Four posts hold the roof of a quadcopter 23 mm above its middle deck; that makes 4,000 a year. An M3 screw enters each from below and reaches 8 mm in, another from above reaches 6 mm in, and each is tightened to about 1 kN. The roof carries a battery and a camera that together press down with 41 N in full climb. Soft side panels are pushed down over the posts from above and grip them in 4.8 mm bores, which need a post of 5 mm. The roof is taken off often for repairs, and every gram counts.

I turn the post from 7075-T6 bar. It weighs about 0.8 g; in steel it would be 2.3 g. The diameter is 5 mm, as the panels' grip asks, and the length of 23 mm sets the roof's height.

A 2.5 mm hole runs right through, so one drill serves both threads and chips fall out. M3 is tapped 10 mm deep from each end, which leaves 2 mm beyond the longer screw. Beside the thread the wall is 1 mm. The end face bears on a ring from 3.2 to 4.4 mm, about 7 mm², so 1 kN of clamping gives some 140 MPa, far below what this alloy yields at. The roof's 41 N hardly adds to that. A 0.3 mm chamfer at the ends leads the post into the tight panel bores.

CAD program (CadQuery, mm):

```python
"""Short standoff."""

import cadquery as cq

SHORT_STANDOFF = 23
STANDOFF_D, STANDOFF_THREAD = 5, 10
M3_CORE = 2.5
EDGE_BREAK = 0.3
length = SHORT_STANDOFF

post = (
    cq.Workplane("XY")
    .circle(STANDOFF_D / 2)
    .extrude(length)
    .edges("%CIRCLE")
    .chamfer(EDGE_BREAK)
    .faces(">Z")
    .workplane(origin=(0, 0, length))
    .hole(M3_CORE)
)
for end in ("<Z", ">Z"):
    post = post.faces(end).workplane(origin=(0, 0, 0)).hole(3, STANDOFF_THREAD)  # M3

result = post
```
